- In a toy's battery pack, a soft lithium pouch lies with one edge against the front wall. Something must fill the gap behind it, keep it forward, and shield it from solder joints.
- Datum: centre of the circuit board's front face. The pouch's rear edge is 3.3 mm ahead of it, 25 mm wide and 5.5 mm high, rounded by 1 mm.
- Solder joints lie 1.3 mm to each side of the datum. The pouch's own leads, 0.8 mm thick, cross the gap from 10 mm out on each side and must stay free.
- The case is at least 6.9 mm high inside.
- Pouch and board are joined before they go into the case, and are pushed in together by the board.
- The pouch weighs 4.3 g and must never be pierced or creased.
- 400,000 a year.

Nothing hard may press on the pouch, so I fill the gap with foam. It is sticky on both faces, which also holds pouch and board together while they are handled and pushed into the case.

The foam is 4 mm thick in a 3.3 mm gap. The 0.7 mm of squeeze, about 18 %, keeps the pouch against the front wall and takes up tolerance in its length.

In plan it is 14 x 5 mm. The 14 mm covers the solder joints in the middle and still leaves about 3 mm to each lead. The 5 mm stays within the height of the pouch and well clear of the case. Corners of 1 mm radius are less likely to lift as the pack slides in.

A flat shape of one thickness needs only a steel-rule die and strip stock.

CAD program (CadQuery, mm):

```python
"""Cell pad. Double-sided foam between the cell and its protection board: it covers the solder joints and holds the cell against the vented face."""

import cadquery as cq

CELL_PAD = (14, 5, 4)
PAD_R = 1
size = CELL_PAD

foam = (
    cq.Workplane("XY")
    .box(size[0], size[1], size[2], centered=(True, True, False))
    .edges("|Z")
    .fillet(PAD_R)
)

result = foam
```
